- The moving half of a drone arm's folding joint; it swings 122° about a vertical pivot.
- Datum: centre of the face where the halves meet; x outward along the arm, y toward the pivot, z up.
- Fixed half: a 36 mm square face at x = 0. Its fork ears, of 6 mm radius about the pivot at y = 20, start at z = -11 and +12.3.
- Pivot bushes: 8 mm outside, flanges 12 × 1 mm. A spring-loaded collar, 1 mm thick, presses on the upper flange inside the fork.
- Arm tube: 30 mm, its end at x = 13, with rivet holes at x = 27 (top) and x = 36 (pivot side).
- Lock screw: along y at x = -10, z = 0, entering the fixed half's side at y = -18. It has an M5 thread and a 7 mm nose, 6.5 mm long.
- A 9 mm cable sleeve passes through the middle and bends there.
- Load: 82 N of lift at x = 271.
- Outdoors, in spray; 1,200 a year.

Lift puts 82 × 0.271 = 22 N m on the joint. A 36 mm square flange, 14 mm thick, presses on the fixed half at its top edge. Pivot and lock, 18 mm lower, share 1,230 N. I mill the piece from 7075 for its strength round small bores.

- Knuckle: 20 mm high, so two bush flanges and the collar bring it to 23 mm in the fork's 23.3. It keeps 2 mm of wall round the reamed 8 mm bore.
- Pockets 7.5 mm deep above and below the knuckle clear the 6 mm ears.
- Lug: it reaches back past the face, 0.5 mm clear of the fixed half. A reamed 7 mm bore guides the screw's nose, and 5 mm of M5 thread follows.
- Tube socket: 30.1 mm bore, 32 mm deep for bonding, with a wall of about 2.5 mm and two rivet holes.
- Cable way: 19 mm, its edge rounded to 1.5 mm so that the sleeve doesn't chafe.

The bores for bushes and lock are reamed; the rest needs no fine fit.

CAD program (build123d, mm):

```python
"""Outer hinge."""

from collections import namedtuple
from build123d import *

Bore = namedtuple("Bore", "at along d depth tap tap_depth ream sink", defaults=(0, 0, 0, 0))
PY = (0, 1, 0)
NY = (0, -1, 0)
PZ = (0, 0, 1)
NZ = (0, 0, -1)
RISING = (Align.CENTER, Align.CENTER, Align.MIN)
SIDES = (1, -1)
PITCH = {3: 0.5, 4: 0.7, 5: 0.8, 10: 1.0}
LEAD_IN = 0.5
SLIP = 0.1


def tapped(at, along, size, depth, thread=0): return Bore(at, along, size - PITCH[size], depth, size, thread or depth)


TUBE_D = 30
PIVOT_Y = 20
FLANGE_HALF, FLANGE_T, FLANGE_CORNER = 18, 14, 4
SOCKET_D, SOCKET_END, SOCKET_FLOOR, CABLE_WAY, CABLE_EDGE = 35, 45, 13, 19, 1.5
KNUCKLE_R, KNUCKLE_HALF, RELIEF_Y, RELIEF_DEPTH, INNER_R = 6, 10, 11, 7.5, 3
BUSH_D = 8
LUG_HALF, LUG_T, LUG_REACH, LUG_PLAY, LOCK_X = 7, 12, 16.5, 0.5, -10  # the lock's bore is reamed from the inside, past the knuckle
NOSE_D = 7
NOSE_LONG = 6.5
LOCK_D = 5
TOP_RIVET, SIDE_RIVET, RIVET_HOLE = 27, 36, 3.3


def drill(holes):
    for h in holes:
        with Locations(Plane(h.at, z_dir=h.along).offset(-LEAD_IN)):
            Cylinder((h.ream or h.d) / 2, h.depth + LEAD_IN, align=RISING, mode=Mode.SUBTRACT)
            if h.tap:
                Cylinder(h.tap / 2, h.tap_depth + LEAD_IN, align=RISING, mode=Mode.SUBTRACT)
        if h.sink:
            with Locations(Plane(h.at, z_dir=h.along)):
                Cone(h.sink / 2, h.d / 2 - LEAD_IN, (h.sink - h.d) / 2 + LEAD_IN, align=RISING, mode=Mode.SUBTRACT)


def socket(at, along, d, depth):
    """A seat with its lead-in."""
    with Locations(Plane(at, z_dir=along)):
        Cylinder(d / 2, depth, align=RISING, mode=Mode.SUBTRACT)
        Cone(d / 2 + LEAD_IN, d / 2, LEAD_IN, align=RISING, mode=Mode.SUBTRACT)


def rod(at, along, d, length, mode=Mode.ADD):
    with Locations(Plane(at, z_dir=along)):
        Cylinder(d / 2, length, align=RISING, mode=mode)


def block(x, y, z, mode=Mode.ADD):
    with Locations((sum(x) / 2, sum(y) / 2, sum(z) / 2)):
        Box(abs(x[1] - x[0]), abs(y[1] - y[0]), abs(z[1] - z[0]), mode=mode)


def rivet_holes(way): return [Bore((way * TOP_RIVET, 0, SOCKET_D / 2), NZ, RIVET_HOLE, 6), Bore((way * SIDE_RIVET, SOCKET_D / 2, 0), NY, RIVET_HOLE, 6)]


def rounded_mouth():
    """What is cut from the cable way's edge, where the sleeved leads bend."""
    with BuildPart() as p:
        Cylinder(CABLE_WAY / 2 + CABLE_EDGE, CABLE_EDGE, align=RISING)
        with Locations((0, 0, CABLE_EDGE)):
            Torus(CABLE_WAY / 2 + CABLE_EDGE, CABLE_EDGE, mode=Mode.SUBTRACT)
    return p.part


def hinge_socket(way):
    rod((way * FLANGE_T, 0, 0), (way, 0, 0), SOCKET_D, SOCKET_END - FLANGE_T)
    socket((way * SOCKET_END, 0, 0), (-way, 0, 0), TUBE_D + SLIP, SOCKET_END - SOCKET_FLOOR)
    rod((0, 0, 0), (way, 0, 0), CABLE_WAY, FLANGE_T, Mode.SUBTRACT)
    with Locations(Plane((0, 0, 0), z_dir=(way, 0, 0))):
        add(rounded_mouth(), mode=Mode.SUBTRACT)


OUTER_HINGE_HOLES = rivet_holes(1) + [Bore((0, PIVOT_Y, KNUCKLE_HALF), NZ, BUSH_D - 0.2, 2 * KNUCKLE_HALF + 4, ream=BUSH_D), tapped((LOCK_X, -FLANGE_HALF - LUG_T, 0), PY, LOCK_D, LUG_T + 2, LUG_T - NOSE_LONG + 2),
                                      Bore((LOCK_X, -FLANGE_HALF - LUG_PLAY, 0), NY, NOSE_D - 0.2, NOSE_LONG, ream=NOSE_D, sink=NOSE_D + 0.6)]

with BuildPart() as p:
    with BuildSketch(Plane.YZ) as flange:
        RectangleRounded(2 * FLANGE_HALF, 2 * FLANGE_HALF, FLANGE_CORNER)
        Rectangle(PIVOT_Y + KNUCKLE_R, 2 * KNUCKLE_HALF, align=(Align.MIN, Align.CENTER))
        Rectangle(FLANGE_HALF + LUG_T, 2 * LUG_HALF, align=(Align.MAX, Align.CENTER))
        fillet([v for v in flange.vertices() if abs(abs(v.X) - FLANGE_HALF) < 0.01 and abs(v.Y) <= KNUCKLE_HALF + 0.01], INNER_R)
    extrude(amount=FLANGE_T)
    rod((0, PIVOT_Y, -KNUCKLE_HALF), PZ, 2 * KNUCKLE_R, 2 * KNUCKLE_HALF)
    block((-LUG_REACH, 0), (-FLANGE_HALF - LUG_T, -FLANGE_HALF - LUG_PLAY), (-LUG_HALF, LUG_HALF))
    with BuildSketch(Plane.YZ), Locations(*[(RELIEF_Y + PIVOT_Y / 2, s * (KNUCKLE_HALF + PIVOT_Y / 2)) for s in SIDES]):
        RectangleRounded(PIVOT_Y, PIVOT_Y, INNER_R)
    extrude(amount=RELIEF_DEPTH, mode=Mode.SUBTRACT)
    hinge_socket(1)
    drill(OUTER_HINGE_HOLES)

result = p.part
```
